- Pressure tube of a hydraulic ram that lifts a welding table.
- Zero is the floor of the pump block's socket. The socket has a 34 mm register up to 6 mm, with an O-ring at 3.5, then an M36 x 1.5 thread from 8.5 to 24.
- The head screws on at the other end: M36 x 1.5 from 217 to 230.5, then a 34 mm register from 233 to 241. It is tightened until it lands on the surrounding oil tube, and must not land on this part first. A 3 mm vent in the register's wall, centred at 239, joins the space above the piston to the oil space, and this part must not close it.
- The piston is 29.92 mm in diameter and travels 211 mm. Its seal ring, 31 mm across when free, enters from the head's end.
- The oil tube has a 56 mm bore; the space between holds the oil supply.
- Pressure: 190 bar rated, 225 at most. At full stroke the piston pushes against the head with up to 15.9 kN.
- 1,000 a year.

The bore is 30 mm and honed, because the seal slides on it under pressure and has to hold the load for hours. At the head's end it widens to 31.6 mm over a long chamfer, so the 31 mm ring slips in without being cut.

Threads have play and centre poorly. Each end therefore has a plain nose of 33.96 mm that fits the 34 mm registers. The foot nose is also the thinnest pressure wall, at 2 mm: 22.5 × (17² + 15²) / (17² - 15²) = about 180 MPa, half of what S355 yields at. Between the threads the outside is 38 mm, which gives a 4 mm wall and leaves 9 mm all round for oil.

At 238.5 mm long, the tube ends 2.5 mm short of the head's inner face, so the head can seat on the oil tube. The gap also leaves the upper 2 mm of the 3 mm vent open, so a longer nose would shut in the air above the piston.

Two flats, 36 mm apart, take a spanner. The tube is turned, with the head's nose and the end of the bore cut in one chucking to keep them concentric; the hone follows that bore.

The model, in CadQuery:

```python
"""Cylinder. Its plain noses centre it in the block and in the head."""

from math import asin, atan2, cos, degrees, sin, sqrt
import cadquery as cq

SKIRT = 64
LOW, HEIGHT, HIGH = 460, 850, 1060
SIDES = (-1, 1)
TUBE_H = 60
BASE_Z, UPPER_Z = 160, HEIGHT - SKIRT - TUBE_H / 2
PIN_OFF = 12  # hinges, pivots and axles lie this far off the middle of their tubes
ARM = 1000
HINGE_X = -492
EYE_AT = 352
EYE_UP = 40
PIN_Z, TOP_PIN_Z = BASE_Z - PIN_OFF, UPPER_Z + PIN_OFF
FOOT_X = -484
FOOT_OFF = 16
BORE_D = 30
CYLINDER_D = 38
CYLINDER_M = 36
FLOOR_Z = 54
REGISTER_D = 34
REGISTER_PLAY = 0.04
FOOT_NOSE, FOOT_END, HEAD_NOSE, HEAD_END, FLATS = 13, 30, 7, 27, (36, 16, 42)  # the cylinder's ends; flats: across, long, at
PISTON_L = 30


def linkage(height):
    """The arms' slope, the unit's slope and its length from foot pin to eye at a table height."""
    a = asin((TOP_PIN_Z + height - HEIGHT - PIN_Z) / ARM)
    dx = HINGE_X - FOOT_X + EYE_AT * cos(a) + EYE_UP * sin(a)
    dz = (ARM - EYE_AT) * sin(a) + EYE_UP * cos(a)
    length = sqrt(dx**2 + dz**2 - FOOT_OFF**2)
    return degrees(a), degrees(atan2(dz, dx) + atan2(FOOT_OFF, length)), length


SHUT = int(linkage(LOW)[2])
STROKE = round(linkage(HIGH)[2] - SHUT)
STOP_Z = FLOOR_Z + PISTON_L + STROKE
CYLINDER_L = STOP_Z - 2.5 - FLOOR_Z

nose = (REGISTER_D - REGISTER_PLAY) / 2
thread = CYLINDER_M / 2
body = CYLINDER_D / 2
bore = BORE_D / 2

# half section, radius against height; the seals ride over the long chamfers at the ends
profile = [
    (bore, 0),
    (nose - 0.5, 0),
    (nose, 1.5),
    (nose, FOOT_NOSE),
    (thread - 1, FOOT_NOSE),
    (thread, FOOT_NOSE + 1),
    (thread, FOOT_END),
    (body, FOOT_END),
    (body, CYLINDER_L - HEAD_END),
    (thread, CYLINDER_L - HEAD_END),
    (thread, CYLINDER_L - HEAD_NOSE - 1),
    (thread - 1, CYLINDER_L - HEAD_NOSE),
    (nose, CYLINDER_L - HEAD_NOSE),
    (nose, CYLINDER_L - 1.5),
    (nose - 0.5, CYLINDER_L),
    (bore + 0.8, CYLINDER_L),
    (bore, CYLINDER_L - 2.4),
]

flats = (
    cq.Workplane("XY", origin=(0, 0, FLATS[2]))
    .pushPoints([(0, s * (FLATS[0] + CYLINDER_D) / 2) for s in SIDES])
    .box(CYLINDER_D, CYLINDER_D, FLATS[1])
)

result = (
    cq.Workplane("XZ")
    .polyline(profile)
    .close()
    .revolve(360, (0, 0), (0, 1))
    .cut(flats)
)
```
